Two of these pull the rear tracks of a toy rover, 100,000 a year, each with up to 0.27 N m from a 3 mm hexagon shaft onto which it is pressed from outside. Measured outward from the inner edge of the wheels' 15 mm lane, the shaft ends at 14.7 mm, where a 45° chamfer leaves it a round flat of 2.2 mm, and a 6.25 mm bearing hole in the frame runs from −3.5 to −0.2 mm; the track has 3.5 mm windows at a pitch of 6.8 mm along the lane's middle and also turns a free sprocket with a 26 mm drum and 13 teeth, at the same speed. In other forms of the kit a second wheel plugs onto the outer face, from 19 mm outward, by four sockets 45° wide between radii of 4.65 and 7.45 mm.

Equal speed means an equal wheel: a 26 mm drum with 13 teeth, 1.8 mm high and 2.8 mm wide to enter the windows. At stall the track pulls with 0.27 / 0.014 ≈ 19 N. Acetal carries that and runs well in the frame's plastic bearing, where the hub ends in a 6 mm journal.

The drum is hollowed from the inner side to a 1.2 mm rim and a 1.4 mm web, which keeps the walls even for moulding.

The press fit has to start easily and end at a definite place. A round 3.7 mm bore lets the shaft in. Then 4 mm of slightly tapered hexagon lines it up, and 3 mm of straight hexagon, 0.05 mm tight, grips it. A 1.1 mm lip meets the shaft's end and sets the depth. Its hole is only 1 mm wide, so that the 2.2 mm flat lands on the lip. A 2.6 mm hole would let the flat in; only the shaft's 45° chamfer would then stop the wheel, (2.6 − 2.2) / 2 = 0.2 mm too far on, which would use up its whole 0.2 mm gap to the frame.

Four prongs, 44° wide and chamfered at their tips, stand on the outer face for the plug-on wheel.

CAD program (build123d, mm):

```python
"""Drive sprocket. It is pressed on until its lip meets the shaft's end."""

from build123d import *

WALL = 1.4
RIB = 1.1
DRAFT = 1
FINE_DRAFT = 0.6  # ribs, posts and bores
HEX_GRIP = 0.05
LEAD_IN = 0.3
SPROCKET_R, SPROCKET_TEETH, SPROCKET_W = 13, 13, 15
TOOTH_HIGH, TOOTH_WIDE = 1.8, 2.8
HUB_D = 9.2
PRONGS, PRONG_R, PRONG_ANGLE, PRONG_LONG = 4, (4.7, 7.4), 44, 7.5
LANE, MID_LANE = 48.8, 67.8  # x of the tracks' middles
WHEEL_X, MID_WHEEL_X = LANE - SPROCKET_W / 2, MID_LANE - SPROCKET_W / 2
FRAME_X = (39.3, 40.8, 56)  # back, face of the back plate, face of the rim
AXLE_POST = 7.2
HEX = 3
HEX_LONG = 38
DRIVE_SHAFT_X = 18
JOURNAL = 6


def disc(d, *centres):
    with BuildSketch() as sketch:
        with Locations(*(centres or [(0, 0)])):
            Circle(d / 2)
    return sketch.sketch


def outline(*points, r=0):
    turns_left = sum(a[0] * b[1] - b[0] * a[1] for a, b in zip(points, points[1:] + points[:1])) > 0
    with BuildSketch() as sketch:
        Polygon(*(points if turns_left else points[::-1]), align=None)
        if r:
            fillet(sketch.vertices(), r)
    return sketch.sketch


def hexagon(across):
    with BuildSketch() as sketch:
        RegularPolygon(across / 2, 6, major_radius=False)
    return sketch.sketch


def sector(inner, outer, start, end):
    with BuildSketch() as sketch:
        with BuildLine():
            near, far = (CenterArc((0, 0), r, start, end - start) for r in (inner, outer))
            Line(near @ 0, far @ 0)
            Line(near @ 1, far @ 1)
        make_face()
    return sketch.sketch


def prism(sketch, start, end, draft=DRAFT, level=None):
    """The sketch drawn out from height start to end. It has its own size at level, and narrows toward end by the draft."""
    neutral = Plane((0, 0, start if level is None else level), z_dir=(0, 0, end - start))
    solids = [Solid.extrude(Pos(0, 0, start) * face, (0, 0, end - start)) for face in sketch.faces()]
    if draft:
        solids = [s.draft([f for f in s.faces() if abs(f.normal_at().Z) < 0.5], neutral, draft) for s in solids]
    return Part(solids)


def pad(*how, **more):
    add(prism(*how, **more))


def pocket(*how, **more):
    add(prism(*how, **more), mode=Mode.SUBTRACT)


def prongs(more=0):
    return Sketch([sector(PRONG_R[0] - more, PRONG_R[1] + more, a - PRONG_ANGLE / 2 - 10 * more, a + PRONG_ANGLE / 2 + 10 * more).face() for a in range(0, 360, 360 // PRONGS)])


def toothed_rim(r, wide, teeth, high):
    """A drum with a row of teeth in the middle of the track's lane."""
    middle = SPROCKET_W / 2
    with BuildPart() as rim:
        for end in (0, wide):
            pad(disc(2 * r), middle, end, FINE_DRAFT)
        with BuildSketch(Plane.XY.offset(middle)):
            with PolarLocations(0, teeth):
                add(outline((r - 0.5, -1.45), (r + high, -0.75), (r + high, 0.75), (r - 0.5, 1.45)))
        extrude(amount=TOOTH_WIDE / 2, both=True)
    return rim.part


def toothed_drum(mouth, floor, hub):
    """A sprocket's rim and teeth, hollow from the height mouth to floor round its hub."""
    with BuildPart() as drum:
        add(toothed_rim(SPROCKET_R, SPROCKET_W, SPROCKET_TEETH, TOOTH_HIGH))
        pocket(disc(2 * (SPROCKET_R - RIB - 0.1)) - disc(hub - 0.3), mouth, floor, FINE_DRAFT)
    return drum.part


def pronged_drum(hub):
    """The four prongs on its face plug into a wheel of a middle track."""
    with BuildPart() as wheel:
        add(toothed_drum(0, SPROCKET_W - WALL, hub))
        pad(disc(HUB_D + 0.8), SPROCKET_W, MID_WHEEL_X - WHEEL_X, FINE_DRAFT)
        pad(prongs(), SPROCKET_W, SPROCKET_W + PRONG_LONG, FINE_DRAFT)
        chamfer(wheel.edges().group_by(Axis.Z)[-1], LEAD_IN)
    return wheel.part


foot, lip = FRAME_X[0] - 1.5 - WHEEL_X, DRIVE_SHAFT_X + HEX_LONG - WHEEL_X
with BuildPart() as wheel:
    add(pronged_drum(JOURNAL + 1.8))
    pad(disc(JOURNAL), 0, foot, FINE_DRAFT)  # runs in the rear frame
    chamfer(wheel.faces().sort_by(Axis.Z)[0].edges(), 0.2)
    pocket(disc(AXLE_POST), MID_WHEEL_X - WHEEL_X, lip + RIB)
    pocket(disc(HEX + 0.7), foot, lip - 7, FINE_DRAFT, level=lip - 7)
    pocket(hexagon(HEX - HEX_GRIP), lip - 7, lip - 3, FINE_DRAFT, level=lip - 3)  # the press seat: a taper, then straight
    pocket(hexagon(HEX - HEX_GRIP), lip - 3, lip, 0)
    pocket(disc(1), lip, lip + RIB, 0)  # well inside the 2.2 flat of the shaft's end, which lands on the lip

result = wheel.part
```
